Each refrigerator has five wire shelves, and this is the frame round one of them. Depths are from the cabinet's front face, widths from its middle.

Four small ledges carry it, 65 and 285 mm deep on each side. They project about 11 mm inward from uprights whose faces are 242 mm from the middle. The uprights are 22 mm wide, front to back. Ahead of them the side walls are 254 mm from the middle. An air duct closes the rear at 432 mm. Straight 3 mm wires will lie across your front and rear members, from 11 to 428 mm deep, and two cross bars will be added between the sides.

The load is 330 N, spread from 33 to 420 mm deep: a locker of 80 N with 250 N in it. It is cold and damp, and wiped with detergent. 5,000 frames a year.

The rear ledges stand at 285 mm, but the load reaches 420 mm, so the overhang decides the rod. Each side carries 165 N over 387 mm, or 0.43 N/mm. Over 135 mm that bends it with 3,900 N mm. In 6 mm rod this is 183 MPa; in 5 mm it would be about 317 MPa. I take 6 mm in S355.

The sides run 237 mm from the middle, which puts the rod on the ledges and leaves 2 mm to the uprights. Ahead of the uprights the frame widens, so the front bar nearly fills the space between the walls, with 3 mm left on each side.

It is one rod, bent at 8 mm radius on the centreline, with its ends butt-welded in the middle of the rear bar. Front and rear bars lie 13 and 424 mm deep, under the wires' ends. The finished shelf is powder-coated after welding.

The part in OpenSCAD (millimetres):

```openscad
// Shelf frame.

$fn = 96;

WIDTH = 600;
WALL = 46;
X_OUT = WIDTH / 2;
X_IN = X_OUT - WALL;
SHELF_FRONT = 13;
SHELF_BACK = 428;
ROD_D = 6;
BEND_R = 8;
X_ROD = 237;
HALF_FRAME = [[0.1, SHELF_BACK - 4], [X_ROD, SHELF_BACK - 4], [X_ROD, 45], [X_IN - 1, SHELF_FRONT]];  // butt-welded at the back, wider ahead of the pilasters
SHELF_FRAME = concat(HALF_FRAME, [for (i = [len(HALF_FRAME) - 1 : -1 : 0]) [-HALF_FRAME[i].x, HALF_FRAME[i].y]]);

function heading(a, b) = atan2(b.y - a.y, b.x - a.x);

// Stations [x, y, heading] along the bend at b, on the way from a to c.
function bend(a, b, c, radius) =
    let (
        u = (b - a) / norm(b - a),
        v = (c - b) / norm(c - b),
        turn = atan2(u.x * v.y - u.y * v.x, u * v),
        lead = radius * tan(abs(turn) / 2),
        side = sign(turn) * radius,
        centre = b - u * lead + side * [-u.y, u.x],
        steps = ceil($fn * abs(turn) / 360)
    )
    [for (k = [0 : steps])
        let (h = heading(a, b) + turn * k / steps)
        [centre.x + side * sin(h), centre.y - side * cos(h), h]];

// A rod bent round its corners.
module rod(corners, d, radius) {
    last = len(corners) - 1;
    stations = concat(
        [[corners[0].x, corners[0].y, heading(corners[0], corners[1])]],
        [for (i = [1 : last - 1])
            each bend(corners[i - 1], corners[i], corners[i + 1], radius)],
        [[corners[last].x, corners[last].y, heading(corners[last - 1], corners[last])]]
    );
    n = $fn;
    rings = len(stations);

    polyhedron(
        points = [for (s = stations, j = [0 : n - 1])
            let (t = 360 * j / n, across = d / 2 * cos(t))
            [s[0] - across * sin(s[2]), s[1] + across * cos(s[2]), d / 2 * sin(t)]],
        faces = concat(
            [[for (j = [0 : n - 1]) j]],
            [for (i = [0 : rings - 2], j = [0 : n - 1])
                let (k = (j + 1) % n)
                [i * n + j, (i + 1) * n + j, (i + 1) * n + k, i * n + k]],
            [[for (j = [n - 1 : -1 : 0]) (rings - 1) * n + j]]
        ),
        convexity = 4
    );
}

rod(SHELF_FRAME, ROD_D, BEND_R);
```
